The bottom board of a pine wardrobe carries folded clothes and joins the cabinet to its feet. x runs from the centre line, y back from the sides' front edges.

- Sides: inner faces at x ±486, 539 mm deep, grain upright. Each has 8 mm dowels standing out 20 mm at y 78, 270 and 462, and bolts at y 110 and 430 for 15 mm cams, 12 high, centred 34 mm from the side.
- Divider above, x 0: 8 mm dowels, 10 mm into this board, at y 198 and 438; 4 mm screws from below at y 166 and 502.
- Feet below at x ±452, y 48 and 500: a 5 mm screw from above, and 8 mm dowels offset (-11, -11) and (11, 11).
- Plinth batten below: 4 mm screws at x 0, ±190, ±380, y 14.
- Door catches above: 3 mm screws at x ±17, ±52, y 8.
- Load: 480 N from the divider, 150 N spread over the left half.
- 2,000 a year.

Most of this board's work is joining, so the fittings set its thickness. A 12 mm cam needs a 12.5 mm bore, which leaves 3.5 mm in a 16 mm board. The cam bores open downwards, out of sight.

I use edge-glued pine, 972 by 539 by 16 mm, with the grain along the width. It then bends along its strong direction, and swells in depth together with the sides.

Between the feet, 904 mm apart, the divider's load alone gives 480 × 904³ / (48 × 10,000 × 184,000) = 4.0 mm of sag, and the clothes add about 0.8 mm. That leaves out any help from the batten, so the sag is to be tested.

Dowel holes in the faces are 11 mm deep and leave 5 mm. The feet's screws are countersunk in the upper face, so clothes lie flat, and the divider's in the lower. The board is bored from both faces and both ends, then varnished.

CAD program (FreeCAD, mm):

```python
"""Floor."""

import FreeCAD as App
import Part
from FreeCAD import Vector

WIDTH = 1040
DEPTH = 560
T = 16  # edge-glued pine boards
TRIM_T = 18  # crowns and plinths
BACK_T = 3
INNER = WIDTH / 2 - TRIM_T - T  # centre line to a side's inner face
CASE_D = DEPTH - TRIM_T - BACK_T
HANDS = -1, 1
FOOT_X, BUN_Y = 452, 48
BLOCK_Y = 500
FOOT_DOWEL_OFF = (-11, 11)  # on a foot's diagonal, each side of the screw
DOOR_GAP = 3
FRAME = 66
CATCH_PILOT = (2, 13)
BOARD_PILOT = (2.6, 13)
CASE_SCREW, FOOT_SCREW = 4, 5  # diameters
CLEAR = 0.5  # added to a screw for its through hole
DOWEL_D, DOWEL_L, DOWEL_IN = 8, 30, 10  # DOWEL_IN goes into a board's face, the rest into an edge
DOWEL_Y, CAM_Y = (78, 270, 462), (110, 430)  # in floor and top
GLUE_ROOM = 0.1  # on a dowel's hole
FACE_HOLE, EDGE_HOLE = (DOWEL_D + GLUE_ROOM, DOWEL_IN + 1), (DOWEL_D + GLUE_ROOM, DOWEL_L - DOWEL_IN + 1)
CAM_D, CAM_H, CAM_BACK = 15, 12, 34  # standard 15 mm cam for a 34 mm bolt
BOLT_WAY = 8
DIVIDER_SCREW_Y = (166, 502)
LOWER_DOWEL_Y = (198, 438)
FOOT_SCREWS = [(hand * FOOT_X, y) for y in (BUN_Y, BLOCK_Y) for hand in HANDS]
FOOT_DOWELS = [(x + off, y + off) for x, y in FOOT_SCREWS for off in FOOT_DOWEL_OFF]
BATTEN_SCREWS = [(x, 14) for x in range(-380, 381, 190)]  # up into the floor
CATCH_X = DOOR_GAP / 2 + FRAME / 2
CATCH_SCREWS = 35
CATCH_HOLES = [(hand * CATCH_X + way * CATCH_SCREWS / 2, T / 2) for hand in HANDS for way in HANDS]

top, underside = 1, -1  # the way each face looks along Z


def face_holes(face, points, d, depth):
    """Drillings into the floor's top or underside."""
    return [
        Part.makeCylinder(d / 2, depth, Vector(x, y, face * T / 2), Vector(0, 0, -face))
        for x, y in points
    ]


def screw_holes(face, points, screw):
    """Through holes with a 90 degree countersink in the given face."""
    sinks = [
        Part.makeCone(screw, 0, screw, Vector(x, y, face * T / 2), Vector(0, 0, -face))
        for x, y in points
    ]
    return face_holes(face, points, screw + CLEAR, T) + sinks


def edge_holes(hand, ys, d, depth):
    """Drillings into the floor's left or right edge, at mid-thickness."""
    return [
        Part.makeCylinder(d / 2, depth, Vector(hand * INNER, y, 0), Vector(-hand, 0, 0))
        for y in ys
    ]


# Origin: mid-thickness, on the centre line at y = 0
floor = Part.makeBox(2 * INNER, CASE_D, T, Vector(-INNER, 0, -T / 2))
holes = []

# joints to the sides
for hand in HANDS:
    holes += face_holes(underside, [(hand * (INNER - CAM_BACK), y) for y in CAM_Y], CAM_D, CAM_H + 0.5)
    holes += edge_holes(hand, CAM_Y, BOLT_WAY, CAM_BACK - 3)
    holes += edge_holes(hand, DOWEL_Y, *EDGE_HOLE)

# joints to the divider
holes += screw_holes(underside, [(0, y) for y in DIVIDER_SCREW_Y], CASE_SCREW)
holes += face_holes(top, [(0, y) for y in LOWER_DOWEL_Y], *FACE_HOLE)

# batten, feet and door catches
holes += face_holes(underside, BATTEN_SCREWS, *BOARD_PILOT)
holes += screw_holes(top, FOOT_SCREWS, FOOT_SCREW)
holes += face_holes(underside, FOOT_DOWELS, *FACE_HOLE)
holes += face_holes(top, CATCH_HOLES, *CATCH_PILOT)

result = floor.cut(holes)
Part.show(result)
```
